This flange ends the ribbon shaft of a powder mixer, so that the shaft can be unbolted from a short stub and lifted out. There's one at each end, 60 a year.

The shaft is 127 mm in diameter and ends in a 90 mm spigot, 20 mm long. The stub's flange is 240 mm across. It has six M20 threads on a 185 mm circle, and three 20 mm dowels on the same circle, midway between threads, that stand out 10.5 mm. A 90 mm pilot on the stub stands out 5 mm and alone sets the centring. Bolts go in from the shaft's side, with locking washers 30.7 mm across.

The joint passes 7.0 kN m at starting. It works in food powder and is washed, so open holes that hold product are unwelcome.

The dowels carry the torque and the bolts only clamp. At a radius of 92.5 mm, 7.0 kN m is 76 kN, or 25 kN a dowel if all three share it: about 80 MPa in shear.

The flange is a ring of stainless 304, 240 mm across like its mate and 28 mm thick. Its 90 mm bore takes the shaft's spigot from one side for 20 mm. That leaves 8 mm at the joint for the 5 mm pilot.

The dowel holes are blind, 11 mm deep, so powder can't enter from behind. They are 20.2 mm wide, because a tight fit would fight the pilot over the centring. Six 22 mm holes pass the bolts, and the washers clear the shaft by about 14 mm, which leaves room for the weld.

The ring is plasma-cut, turned and drilled. The joint face, the 8 mm of bore that takes the pilot and the dowel holes are finished after welding to the shaft, as the weld pulls the flange out of true. Those 8 mm are left undersize until then, and bored to 90 mm true to the shaft's axis.

The model, in OpenSCAD:

```openscad
// Shaft flange.

$fn = 96;

PILOT_D = 90;
FLANGE_D = 240;
FLANGE_T = 28;
FLANGE_PCD = 185;
FLANGE_BOLTS = 6;
FLANGE_DOWEL_D = 20;
FLANGE_DOWEL_AT = [0, 120, 240];
FLANGE_DOWEL_OUT = 10.5;  // out of the stub's flange: less than the stub draws back to free the agitator
FLANGE_DOWEL_PLAY = 0.5;
FLANGE_DOWEL_SLIP = 0.2;  // their play in the shaft's flange, which the pilot alone centres
EDGE = 1;

bore = PILOT_D;
bevel = EDGE;
hole = 22;  // clearance for M20
joint = FLANGE_T;
dowel_hole = FLANGE_DOWEL_D + FLANGE_DOWEL_SLIP;
dowel_in = FLANGE_DOWEL_OUT;
eps = 0.01;

// Places that straddle the x axis.
module bolt_circle(d, count) {
    for (k = [0 : count - 1])
        rotate([0, 0, (k + 0.5) * 360 / count])
            translate([d / 2, 0, 0])
                children();
}

// Ring with chamfered rims and mouths.
module ring() {
    rotate_extrude($fn = 288)
        polygon([
            [bore / 2 + bevel, 0],
            [FLANGE_D / 2 - EDGE, 0],
            [FLANGE_D / 2, EDGE],
            [FLANGE_D / 2, FLANGE_T - EDGE],
            [FLANGE_D / 2 - EDGE, FLANGE_T],
            [bore / 2 + bevel, FLANGE_T],
            [bore / 2, FLANGE_T - bevel],
            [bore / 2, bevel]
        ]);
}

difference() {
    ring();

    bolt_circle(FLANGE_PCD, FLANGE_BOLTS)
        translate([0, 0, -eps])
            cylinder(d = hole, h = FLANGE_T + 2 * eps);

    for (angle = FLANGE_DOWEL_AT)
        rotate([0, 0, angle])
            translate([FLANGE_PCD / 2, 0, joint])
                cylinder(d = dowel_hole, h = 2 * (dowel_in + FLANGE_DOWEL_PLAY), center = true);
}
```
